Eighteen lithium-ion cells, 21.2 mm in diameter, 70.2 mm long and 69 g each, form the battery block of a small aircraft. One of these parts near each end of the cells keeps them parallel and apart, in six columns and three rows at the 22.2 mm pitch of the welded bus bars. The block slides into a case 67.8 mm high inside, and is held lengthwise between stops 134 mm apart. Bus bars lie on the cells' end faces and must stay clear of the part. The cells are bonded in. The yearly need is 240.

The pitch leaves only 1 mm between cells, so the part is a thin lattice. PA12 insulates and prints without a mould, which 240 a year would hardly repay.

Each cell sits in a 21.4 mm hole, with 0.1 mm all round for adhesive. That leaves webs of 22.2 - 21.4 = 0.8 mm between holes and 0.8 mm at the edges. The outline follows as 134 x 67.4 mm: it meets both end stops and slides into the case with 0.4 mm to spare.

The part is 7 mm thick, a tenth of the cell's length, and can sit inboard of the end faces, clear of the bars. Ten 7 mm holes fill the gaps between four neighbouring cells and save material; 1.5 mm of wall remains around them.

The part in build123d (millimetres):

```python
"""Cell holder."""

from build123d import *

CELL_D = 21.2
CELL_PITCH = 22.2
SERIES = 6
PARALLEL = 3
HOLDER_T = 7
HOLDER = (SERIES * CELL_PITCH + 0.8, PARALLEL * CELL_PITCH + 0.8)
CUT = Mode.SUBTRACT

with BuildPart() as holder:
    with BuildSketch():
        RectangleRounded(*HOLDER, 2)
        with GridLocations(CELL_PITCH, CELL_PITCH, SERIES, PARALLEL):
            Circle(CELL_D / 2 + 0.1, mode=CUT)
        with GridLocations(CELL_PITCH, CELL_PITCH, SERIES - 1, PARALLEL - 1):
            Circle(3.5, mode=CUT)
    extrude(amount=HOLDER_T)

result = holder.part
```
